- Keeps 40 mm table tennis balls moving at the bottom of a bowl, so that they drop one after another through a hole and never bridge over it.
- Datum: the bowl's flat floor and the upright shaft in its middle.
- Shaft: 8 mm, with a flat 3 mm from its axis starting 3 mm above the floor. Its top is at 22 mm and has an M3 thread.
- The shaft's plain bush has a 15 mm flange standing 1 mm above the floor; it must not work its way out.
- Drop hole: 44 mm wide, centred 52 mm from the axis. The bowl's wall is at about 80 mm.
- Motion: up to 29 rpm, in feeding anticlockwise seen from above. At a jam the drive can give about 1 N·m.
- A ball may stand half in the hole as the stirrer comes round; it must not be crushed or stop the drive.
- 3,000 a year.

A stiff arm would trap a ball against the hole's edge, so the arms themselves must yield. The whole part is moulded in TPU.

Three fingers reach 58 mm from the axis, past the hole's centre. They sweep back at the tips, so that they slide off a ball that will not move. Each is 9 mm high and about 4 mm thick. With a modulus of 50 MPa, 1 N at the tip bends it roughly 16 mm, far less force than the drive could give. The fingers run 5.5 mm above the floor and get thinner upward as draft.

The hub is 17 mm across with a D-shaped bore. A 2.5 mm skin closes its top, where an M3 screw clamps it to the shaft's end. Its lower end stops 0.2 mm above the bush's flange and keeps the bush in its seat.

The model, in CadQuery:

```python
"""Stirrer. The shaft's axis is z, upward; z = 0 is the fingers' underside, 5.5 mm above the bowl's floor."""

import math
import cadquery as cq

CLEAR = {2.2: 2.5, 2.9: 3.2, 3: 3.4, 3.5: 4, 4: 4.5, 5: 5.5, 6: 6.6}
BASE_H = 186
THROAT_BOSS_H = 8
SKIN = 2.5
RING_SEAT = BASE_H + THROAT_BOSS_H + SKIN
FLOOR_Z = RING_SEAT + SKIN
STIRRER_Z, STIRRER_H, STIRRER_R, STIRRER_FLAT = 207, 19, 58, 3
SHAFT_D = 8


def flatted(d, flat, z):
    """A circle with a flat so far from its middle."""
    half = math.sqrt((d / 2) ** 2 - flat**2)
    return (
        cq.Workplane("XY", origin=(0, 0, z))
        .moveTo(half, flat)
        .threePointArc((0, -d / 2), (-half, flat))
        .close()
    )


def bent(workplane, start, corner, end, thickness, radius):
    """The section of a strip that runs along x and bends to the right, with this radius along its middle line."""
    turn = math.atan2(corner[1] - end[1], end[0] - corner[0])
    cx, cy = corner[0] - radius * math.tan(turn / 2), corner[1] - radius

    def around(r, angle):
        return cx + r * math.sin(angle), cy + r * math.cos(angle)

    t = thickness / 2
    dx, dy = t * math.sin(turn), t * math.cos(turn)
    return (
        workplane.moveTo(start[0], start[1] - t)
        .lineTo(*around(radius - t, 0))
        .threePointArc(around(radius - t, turn / 2), around(radius - t, turn))
        .lineTo(end[0] - dx, end[1] - dy)
        .lineTo(end[0] + dx, end[1] + dy)
        .lineTo(*around(radius + t, turn))
        .threePointArc(around(radius + t, turn / 2), around(radius + t, 0))
        .lineTo(start[0], start[1] + t)
        .close()
    )


# soft and swept back, so that it wipes past a ball that stands half in the drop hole
finger = cq.Workplane("XY")
for z, thickness, short in ((0, 4.4, 0), (9, 3.6, 0.01)):
    tip = (STIRRER_R - 2 - 24 * short, 14 * short - 14)
    finger = bent(finger.workplane(offset=z), (4, 0), (32, 0), tip, thickness, 37)
finger = finger.loft(ruled=True)

hub_r = (SHAFT_D + 9) / 2
recess_r = (SHAFT_D + 0.6) / 2
foot = FLOOR_Z + SKIN + 1.2 - STIRRER_Z  # keeps the bush in its seat
draft = math.tan(math.radians(1))
stirrer = (
    cq.Workplane("XZ")
    .polyline(
        [
            (0, 0),
            (recess_r, 0),
            (recess_r - foot * draft, foot),
            (hub_r + foot * draft, foot),
            (hub_r, 0),
            (hub_r - STIRRER_H * draft, STIRRER_H),
            (0, STIRRER_H),
        ]
    )
    .close()
    .revolve(360, (0, 0, 0), (0, 1, 0))
)
for angle in (0, 120, 240):
    stirrer = stirrer.union(finger.rotate((0, 0, 0), (0, 0, 1), angle))

stirrer = (
    stirrer.cut(flatted(SHAFT_D, STIRRER_FLAT, 9).extrude(STIRRER_H - SKIN - 9))
    .cut(flatted(SHAFT_D, STIRRER_FLAT, 9).extrude(-9, taper=-0.7))
    .cut(cq.Workplane("XY").circle(CLEAR[3] / 2).extrude(STIRRER_H))
)

result = stirrer
```
